- Carries a small free-running wheel behind the lower end of a toy robot's rear leg, and stiffens that leg.
- Datum: the first leg pin, with x down the leg. A second pin stands at x = 24 mm. Both are 4.8 mm pins in the kit's holes (4.9 mm, counterbored 6.2 × 0.8 mm in both faces).
- The wheel's axis is parallel to the pins at x = 38.4, y = −19.2 mm.
- The wheel's spindle must not turn in this part. Its end is a cross, 4.8 mm over 1.8 mm arms, 7.8 mm long, with a notch 4.6 mm across at mid-length. It goes in by hand, with 80 N at most.
- Children reuse the piece, so spare holes on the 8 mm pitch are wanted.
- Layers are 8 mm apart.
- The wheel may take 2.5 N as the leg lands.
- 60,000 a year, for dry floors.

The wheel's axis lies 24 mm from the second pin, at 53° to the leg. That is three steps of 8 mm, so the part is two straight arms that meet at the fourth hole. It has six round holes on the kit's pitch and a cross hole at the end.

It is moulded in ABS, 7.4 mm wide and 7.8 mm thick, with 0.6° of draft from its middle plane and recesses between the holes to avoid sinks.

The cross hole is turned in line with its arm. In its middle it is 1.78 mm wide for the 1.8 mm arms, a grip that a hand overcomes. Two small bumps, 4.7 mm apart, click into the spindle's notch.

Strength is no issue: 2.5 N × 24 mm over a section modulus of 46 mm³ is 1.3 MPa at the corner hole.

The part in CadQuery (millimetres):

```python
"""Bent beam."""

import math
import cadquery as cq

PITCH = 8
PLAY = 0.1  # each piece stays this far inside its grid cell
BEAM_W, BEAM_T = 7.4, 7.8
HOLE_D, CBORE_D, CBORE_H = 4.9, 6.2, 0.8  # the system's pin hole
DRAFT = 0.6
SLOPE = math.tan(math.radians(DRAFT))
RECESS_W, RECESS_RING, RECESS_H = 5.2, 7.4, 2.8  # waisted recess between two holes
BEND = 53  # of the bent beam
AXLE_ARM, AXLE_GRIP = 1.8, 0.02  # the system's cross axle, and a grip that a child's hand overcomes
DETENT_D = 4.7
DETENT_W = 1
DETENT_LAND = 0.5
DETENT_RAMP = 10


def pin_hole(beyond=PLAY):
    """The pin hole with both counterbores, narrowest in its middle."""
    seat, mouth = BEAM_T / 2 - CBORE_H, BEAM_T / 2 + beyond
    half = [(HOLE_D / 2 + SLOPE * seat, seat), (CBORE_D / 2, seat), (CBORE_D / 2 + SLOPE * (mouth - seat), mouth), (0, mouth)]
    profile = [(r, -z) for r, z in half[::-1]] + [(HOLE_D / 2, 0)] + half
    return cq.Workplane("XZ").polyline(profile).close().revolve(360, (0, 0), (0, 1))


def cross(d, arm):
    return (
        cq.Sketch()
        .rect(d + 1, arm)
        .rect(arm, d + 1)
        .clean()
        .circle(d / 2, mode="i")
    )


def cross_socket(depth):
    """A drafted cross hole from z = 0, where it grips an axle's arms, up to its mouth."""
    grow = 2 * SLOPE * depth
    grip = cross(HOLE_D, AXLE_ARM - AXLE_GRIP)
    mouth = cross(HOLE_D + grow, AXLE_ARM - AXLE_GRIP + grow)
    return (
        cq.Workplane("XY")
        .placeSketch(grip, mouth.moved(cq.Location((0, 0, depth))))
        .loft(ruled=True)
    )


def cross_hole(length=BEAM_T):
    return cross_socket(length / 2).mirror("XY", union=True)


def ramp_run(rise, angle=DETENT_RAMP):
    return rise / math.tan(math.radians(angle))


def detent():
    """Two ramped bumps about z = 0, in opposite arms of a cross hole."""
    r, land, rise = DETENT_D / 2, DETENT_LAND / 2, 0.2
    return (
        cq.Workplane("XZ")
        .polyline([(r, -land), (r + rise, -land - ramp_run(rise)), (r + rise, land + ramp_run(rise)), (r, land)])
        .close()
        .extrude(DETENT_W / 2, both=True)
        .mirror("YZ", union=True)
    )


def axle_seat(length=BEAM_T):
    """A cross hole with a detent in its middle."""
    return cross_hole(length).cut(detent())


def row(count):
    return [(k * PITCH, 0) for k in range(count)]


def cranked(count, angle, more):
    """A row of holes that goes on from its last one at an angle."""
    way = math.radians(angle)
    return row(count) + [((count - 1 + k * math.cos(way)) * PITCH, k * PITCH * math.sin(way)) for k in range(1, more + 1)]


BENT_4X4 = cranked(4, -BEND, 3)


def between(a, b):
    angle = math.degrees(math.atan2(b[1] - a[1], b[0] - a[0]))
    return cq.Location(((a[0] + b[0]) / 2, (a[1] + b[1]) / 2, 0), (0, 0, 1), angle)


def recesses():
    """The waisted recess between two holes, in both faces."""
    waisted = (
        cq.Sketch()
        .rect(PITCH / 2, RECESS_W)
        .push([(-PITCH / 2, 0), (PITCH / 2, 0)])
        .circle(RECESS_RING / 2, mode="s")
        .reset()
    )
    return (
        cq.Workplane("XY", origin=(0, 0, -BEAM_T / 2))
        .placeSketch(waisted)
        .extrude(RECESS_H, taper=DRAFT)
        .mirror("XY", union=True)
    )


holes = BENT_4X4
corner = 3

ends = [holes[0], holes[corner], holes[-1]]
outline = cq.Sketch()
for a, b in zip(ends, ends[1:]):
    outline = outline.push([between(a, b)]).slot(math.dist(a, b), BEAM_W).reset()
outline = outline.clean()

# drawn out both ways from the parting plane, with draft
part = (
    cq.Workplane("XY")
    .placeSketch(outline)
    .extrude(BEAM_T / 2, taper=DRAFT)
    .mirror("XY", union=True)
)

pin = pin_hole()
for x, y in holes[:-1]:
    part = part.cut(pin.translate((x, y, 0)))

part = part.cut(axle_seat().rotate((0, 0, 0), (0, 0, 1), -BEND).translate((*holes[-1], 0)))

recess = recesses().val()
for a, b in zip(holes, holes[1:]):
    part = part.cut(cq.Workplane(obj=recess.moved(between(a, b))))

result = part
```
